Please design the box on a motor's side in which its cables are connected, IP65, 400 a year. Zero is the centre of the box, 1.6 out from the motor's pad, which leaves room for a seal; x runs to the rear, y up, z outward.

The pad has M6 threads at x = -37 and 57, y = ±19, and an opening of 68 x 26 around x = 10 for the leads. A duct sheet with its face at z = 14.4 surrounds it, with a window 118 x 60 around x = 10. Nothing may stand further out than z = 130.

Inside go a terminal board, 36 x 136, with M6 screws at x = -66, y = ±60, whose studs rise 39 above its seat, and an M8 earth screw. The board needs 16 of air beneath. Two bushes enter from the rear, feedback above power: seat 47 across and 10 long, flange 56 across and 4 thick. A flat lid closes the box.

Walls, bosses and neck come in one piece from a sand casting in A356, which is light and drains heat. Rim, neck and entries are milled.

Only the neck, 114 x 56 mm, passes the duct's window; the box itself begins at z = 30. Four M6 screws go down through the neck from inside, so no screw breaks the outer wall.

The box is 196 mm square with 6 mm walls. The rear wall is 12 mm thick, to hold the bushes' 10 mm seats. They sit 90 mm apart, so their 56 mm flanges leave 34 mm between them.

The floor is at z = 36 and the bosses end at 52, which gives the board its 16 mm of air. The studs then reach z = 91, under a rim at 100. Each corner has a boss with an M5 thread for the lid.

The part in CadQuery (millimetres):

```python
"""Terminal box."""

import cadquery as cq

LEAD_IN, DRAFT, LEAST_DRAFT = 0.5, 1.5, 1.1
PITCH = {3: 0.5, 4: 0.7, 5: 0.8, 6: 1.0, 8: 1.25, 10: 1.5, 12: 1.5, 16: 1.5, 20: 2.5, 40: 1.5}
TAP_DRILL = {3: 2.5, 4: 3.3, 5: 4.2, 6: 5.0, 8: 6.8, 10: 8.5, 12: 10.5, 16: 14.5, 20: 17.5, 40: 38.5}
CLEARANCE = {3: 3.4, 4: 4.5, 5: 5.5, 6: 6.6, 8: 9.0, 10: 11.0}
BOX_W = 196
BOX_R = 12
BOX_EDGE_R = 10
BOX_UNDER_Z, BOX_FLOOR_Z, BOX_RIM_Z, BOX_WALL, BOX_ENTRY_WALL = 30, 36, 100, 6, 12
BOX_NECK_X, BOX_NECK, BOX_OPENING, BOX_SCREW_SPAN, BOX_SCREW_Z = 10, (114, 56, 8), (68, 26, 9), (94, 38), 34
LID_SCREW_SPAN = 174
LID_BOSS_W = 20
ENTRY_Y, ENTRY_Z, ENTRY_FACE_X, ENTRY_SPOT_D = 45, 68, 96, 57
BUSH_D = 47
BUSH_FLANGE_T = 4
TERMINAL_X = -66
TERMINAL_Z = 52
TERMINAL_SCREW_SPAN = 120
BOX_BOSS_D = 20
EARTH_XY = (30, -68)


def corners(span, centre=(0, 0)):
    return [(centre[0] + i * span[0] / 2, centre[1] + j * span[1] / 2) for i, j in ((-1, -1), (1, -1), (1, 1), (-1, 1))]


def level(z, x=0):
    return cq.Workplane("XY", origin=(x, 0, z))


def rounded(width, height, radius):
    return cq.Sketch().rect(width, height).vertices().fillet(radius)


BOX_HOLES = corners(BOX_SCREW_SPAN, (BOX_NECK_X, 0))
LID_HOLES = corners((LID_SCREW_SPAN, LID_SCREW_SPAN))
TERMINAL_HOLES = [(TERMINAL_X, side * TERMINAL_SCREW_SPAN / 2) for side in (-1, 1)]
LID_TAP = 14
BOSS_TAP = 14


def drill_depth(size, thread_depth):
    return thread_depth + 2.5 * PITCH[size]


def tap(piece, places, z, size, depth):
    """Blind threads in the piece, from the height z down."""
    return (
        piece.copyWorkplane(level(z))
        .pushPoints(places)
        .cboreHole(TAP_DRILL[size], size, depth, drill_depth(size, depth))
    )


def box_body():
    """The outside of the box with its neck, drafted from the rim."""
    body = (
        level(BOX_RIM_Z)
        .placeSketch(rounded(BOX_W, BOX_W, BOX_R))
        .extrude(BOX_UNDER_Z - BOX_RIM_Z, taper=LEAST_DRAFT)
        .faces("<Z")
        .edges()
        .fillet(BOX_EDGE_R)
    )
    neck = (
        level(BOX_UNDER_Z, BOX_NECK_X)
        .placeSketch(rounded(*BOX_NECK))
        .extrude(-BOX_UNDER_Z, taper=LEAST_DRAFT)
    )
    return body.union(neck)


def box_mouth():
    """The opening at the rim, with a boss in each corner for a lid screw."""
    return (
        cq.Sketch()
        .push([((BOX_WALL - BOX_ENTRY_WALL) / 2, 0)])
        .rect(BOX_W - BOX_WALL - BOX_ENTRY_WALL, BOX_W - 2 * BOX_WALL)
        .reset()
        .rarray(BOX_W, BOX_W, 2, 2)
        .rect(2 * LID_BOSS_W, 2 * LID_BOSS_W, mode="s")
        .reset()
        .vertices()
        .fillet(3.9)
    )


def box_room():
    room = (
        level(BOX_RIM_Z)
        .placeSketch(box_mouth())
        .extrude(BOX_FLOOR_Z - BOX_RIM_Z, taper=DRAFT)
        .faces("<Z")
        .edges()
        .fillet(2)
    )
    bosses = (
        level(BOX_FLOOR_Z)
        .pushPoints([*TERMINAL_HOLES, EARTH_XY])
        .circle(BOX_BOSS_D / 2)
        .extrude(TERMINAL_Z - BOX_FLOOR_Z, taper=3)
    )
    return room.cut(bosses)


ENTRIES = [(side * ENTRY_Y, 0) for side in (1, -1)]

opening = level(0, BOX_NECK_X).placeSketch(rounded(*BOX_OPENING)).extrude(BOX_FLOOR_Z)
part = box_body().cut(box_room()).cut(opening)
part = (
    part.copyWorkplane(level(BOX_FLOOR_Z))
    .pushPoints(BOX_HOLES)
    .cboreHole(CLEARANCE[6], 12, BOX_FLOOR_Z - BOX_SCREW_Z, BOX_FLOOR_Z)
)
part = tap(part, LID_HOLES, BOX_RIM_Z, 5, LID_TAP)
part = tap(part, TERMINAL_HOLES, TERMINAL_Z, 6, BOSS_TAP)
part = tap(part, [EARTH_XY], TERMINAL_Z, 8, BOSS_TAP)

entry_face = cq.Workplane("YZ", origin=(ENTRY_FACE_X, 0, ENTRY_Z))
spots = entry_face.pushPoints(ENTRIES).circle(ENTRY_SPOT_D / 2).extrude(BUSH_FLANGE_T)
result = (
    part.cut(spots)
    .copyWorkplane(cq.Workplane("YZ", origin=(ENTRY_FACE_X, 0, ENTRY_Z)))
    .pushPoints(ENTRIES)
    .cskHole(BUSH_D, BUSH_D + 2 * LEAD_IN, 90, BOX_ENTRY_WALL + 1)
)
```
